- Carries the worm gearmotor that drives a manipulator's boom through a pinion and rack.
- Datum: a level seat, and the upright plane of the reducer's mounting face. The reducer's output axis lies 119 mm above the seat.
- Reducer face: spigot 55 mm across and 3 mm high, four M6 threads on a 65 mm circle at 45°. The case is 80 mm wide.
- The seat has two M8 threads, 56 mm apart, 36 mm behind the mounting face. Shims under the part, normally 1 mm, set the gear mesh; all heights here are from their top.
- The pinion is on the reducer's far side, its middle 70 mm from the mounting face. The rack lies above it, 164 mm over the seat.
- Tooth force: 400 N along the rack, 600 N at peak, with a 20° pressure angle.
- Dusty workshop; 120 a year.

A level seat and an upright face call for a plain angle. One bend in 6 mm S235 makes it, without a weld to distort the reducer's face. It is 84 mm wide, just over the reducer's case.

The upright is 159 mm high, 40 mm above the output axis, enough to surround the bolt circle. The spigot hole is 55.4 mm, laser-cut in the flat. The four 6.6 mm reducer holes are drilled after bending, and placed from the spigot hole, not from the seat: the play at spigot and screws allows only 0.2 + 0.3 = 0.5 mm between them, which an error in the fold could use up. The shims take up that error in height.

At peak the teeth push the pinion down with 600 x tan 20° = 218 N. At 70 mm that is 15 N m. Across the spigot hole only 28.6 mm of width remains, and this push alone stresses it to about 89 MPa.

Along the rack, 600 N twists the upright with 42 N m, about 44 MPa in shear, and pulls on one foot bolt with 600 x 164 / 56 = 1.8 kN, which is little for M8.

The model, in OpenSCAD:

```openscad
// Drive angle.

$fn = 96;
eps = 0.01;

// ISO 273 medium
CLEAR_6 = 6.6;
CLEAR_8 = 9;
CUT_PLAY = 0.4;  // a laser-cut hole over what it centres

function pitch_r(module_, teeth) = module_ * teeth / 2;

// NMRV 030
WORM_30_SPIGOT = 55;
WORM_30_CIRCLE = 65;

HORN_H = 51;
RUNNER_H = 28;
RUNNER_TOP = HORN_H + RUNNER_H;
CARRIAGE_Z = 930;
CARRIAGE_H = 280;
CARRIAGE_T = 12;
FLOOR_TOP = CARRIAGE_Z + CARRIAGE_T;
ROOF_TOP = CARRIAGE_Z + CARRIAGE_H;
BOOM_Z = ROOF_TOP - CARRIAGE_T - RUNNER_TOP;
BOOM_PINION_TEETH = 45;
RACK_MODULE = 2;
RACK_H = 14;
PINION_Z = BOOM_Z - RACK_H + RACK_MODULE - pitch_r(RACK_MODULE, BOOM_PINION_TEETH);
SHIM_T = 1;  // under the boom drive: a thicker or thinner one sets the rack's mesh
ANGLE_T = 6;
ANGLE_AXIS = PINION_Z - FLOOR_TOP - SHIM_T;
ANGLE_FOOT = 52;
ANGLE_TOP = ANGLE_AXIS + 40;
ANGLE_R = 8;  // inside the bend
ANGLE_WIDTH = 84;

function arc(r, from, to, at, steps = 24) =
    [for (k = [0 : steps])
        let (a = from + (to - from) * k / steps)
        at + r * [cos(a), sin(a)]];

module fold() {
    outer_r = ANGLE_R + ANGLE_T;
    centre = [-outer_r, outer_r];
    rotate([90, 0, 90])
        linear_extrude(height = ANGLE_WIDTH, center = true)
            polygon(concat(
                [[-ANGLE_FOOT, 0]],
                arc(outer_r, -90, 0, centre),
                [[0, ANGLE_TOP], [-ANGLE_T, ANGLE_TOP]],
                arc(ANGLE_R, 0, -90, centre),
                [[-ANGLE_FOOT, ANGLE_T]]
            ));
}

// A hole down from the origin
module pierce(d, depth) {
    translate([0, 0, -depth - eps])
        cylinder(d = d, h = depth + 2 * eps);
}

difference() {
    fold();

    // Reducer: spigot and flange bolts
    translate([0, 0, ANGLE_AXIS])
        rotate([-90, 0, 0]) {
            pierce(WORM_30_SPIGOT + CUT_PLAY, ANGLE_T);
            for (a = [45 : 90 : 315])
                rotate([0, 0, a])
                    translate([WORM_30_CIRCLE / 2, 0, 0])
                        pierce(CLEAR_6, ANGLE_T);
        }

    // Bolts through the foot
    for (x = [-28, 28])
        translate([x, -36, ANGLE_T])
            pierce(CLEAR_8, ANGLE_T);
}
```
